- Lies along the top of a 48 V battery, over the joint between two rows of cells. It stops cells from creeping up and carries a light cover.
- Live terminals stand 34 mm to either side. Bare copper links cross over it 20 mm above the cells.
- The tray's end walls rise 2 mm above the cells. Each has an M6 thread for it, 482 mm from the middle.
- Cover: 1.5 kg on two of these parts, on 20 mm pillars, with M6 screws at 0 and ±390 mm that reach 12 mm below the pillars.
- Each cell weighs 12.5 kg and is kept down mainly by that weight.
- Tools may be dropped near it; acid mist is possible.

Steel would be stiffer, but a loose steel bar among bare terminals is a short circuit. Phenolic laminate insulates, stands acid and takes a thread.

The links pass 20 mm above the cells and the bar starts 2 mm above them. At 12 mm thick it leaves 6 mm of air below the copper, and the cover's M6 screws get their full 12 mm of thread. At 24 mm wide it overlaps each row by 12 and stays 22 mm from the terminals.

Such a bar is limp over 964 mm. Under its own weight and the cover's it can sag the 2 mm and rest on the cells, which then carry it. Against a cell pushed up at mid-length it does little; near the ends it holds.

It is routed from sheet, 1,000 mm long, with 6.6 mm holes for the end screws.

The part in build123d (millimetres):

```python
"""Cell keeper."""

from build123d import *

CELL_L = 158
CELL_COLUMNS = 6
TRAY_END_T = 12
CELL_PLAY = 2  # at the ends of the rows, and under the bars that keep the cells down
TRAY_END_X = CELL_COLUMNS * CELL_L / 2 + CELL_PLAY
KEEPER_SCREW = TRAY_END_X + TRAY_END_T / 2
KEEPER_L = 1000
KEEPER_W = 24
KEEPER_T = 12
KEEPER_R = 3
COVER_XS = (-390, 0, 390)
CLEAR = {3: 3.2, 4: 4.5, 5: 5.5, 6: 6.6, 8: 9, 10: 11, 16: 17.5, 20: 22}  # ISO 273


def pair(x, y=0):
    return [(-x, y), (x, y)]


with BuildPart() as bar:
    with BuildSketch():
        RectangleRounded(KEEPER_L, KEEPER_W, KEEPER_R)
        with Locations(pair(KEEPER_SCREW)):
            Circle(CLEAR[6] / 2, mode=Mode.SUBTRACT)
        with Locations([(x, 0) for x in COVER_XS]):
            Circle(3, mode=Mode.SUBTRACT)
    extrude(amount=KEEPER_T)

result = bar.part
```
